Wanted: the walking and loading surface between two deck stringers of a small tracked carrier, 900 a year.

The stringers leave a gap of 166 mm, and the deck is 1,358 mm long. Supports at one level cross the gap: 50 mm wide bars at both ends, and 60 mm wide beams centred 463 mm ahead of the deck's middle, and 31 mm and 525 mm behind it. In the three longer bays, a 2 mm rib on edge runs lengthwise under the middle of the gap. All of these may hold the panel. The stringers' tops are 6 mm above the supports, and flat cargo should rest on them, not on this part.

A 100 kg person steps anywhere on it, with a boot of 90 x 260 mm. Mud, rain and snow have to fall through.

Mud has to leave but a boot mustn't bend the floor, so I cut slots in a flat sheet: 1.5 mm S355, laser cut, 166 x 1,342 mm. Its top stays 4.5 mm below the stringers, which therefore carry the cargo.

The slots are 50 x 12 mm and lie crosswise in two rows, 40 mm either side of the middle. That leaves an unbroken 30 mm band over the rib for its weld. At 40 mm pitch, strips 28 mm wide remain between slots, each spanning 83 mm from rib to stringer. The boot presses with 981 / (90 x 260) = 0.042 N/mm², so a strip sees 1.7 N/mm and about 92 MPa with its ends held, or 140 MPa if they were free.

Only the open bays are slotted, with 3, 10, 10 and 1 rows from front to rear. The sheet stays whole over the beams, where it is welded.

The model, in CadQuery:

```python
"""Floor panel."""

import cadquery as cq

LEG_YS = (-598, -104, 390)
THIN = 1.5
STRINGER_W = 60
STRINGER_XS = (-339, -113, 113, 339)
GATE_YS = (-832, 562)
DECK_GAP = 18
DECK_L, DECK_Y = GATE_YS[1] - GATE_YS[0] - 2 * DECK_GAP, sum(GATE_YS) / 2
BEAM_W = 60
FLOOR_SLOT = (50, 12)
FLOOR_SLOT_X = 40
FLOOR_SLOT_PITCH = 40

bars = [-DECK_L / 2 + 20, *[y - DECK_Y for y in LEG_YS], DECK_L / 2 - 20]
panel = (
    cq.Workplane("XY")
    .box(STRINGER_XS[1] - STRINGER_XS[0] - STRINGER_W, DECK_L - 16, THIN, centered=(True, True, False))
    .edges("|Z")
    .fillet(2)
)
for a, b in zip(bars, bars[1:]):
    count = int((b - a - BEAM_W) // FLOOR_SLOT_PITCH)
    slots = (
        cq.Workplane("XY", origin=(0, (a + b) / 2, 0))
        .rarray(2 * FLOOR_SLOT_X, FLOOR_SLOT_PITCH, 2, count)
        .slot2D(*FLOOR_SLOT)
        .extrude(THIN)
    )
    panel = panel.cut(slots)

result = panel
```
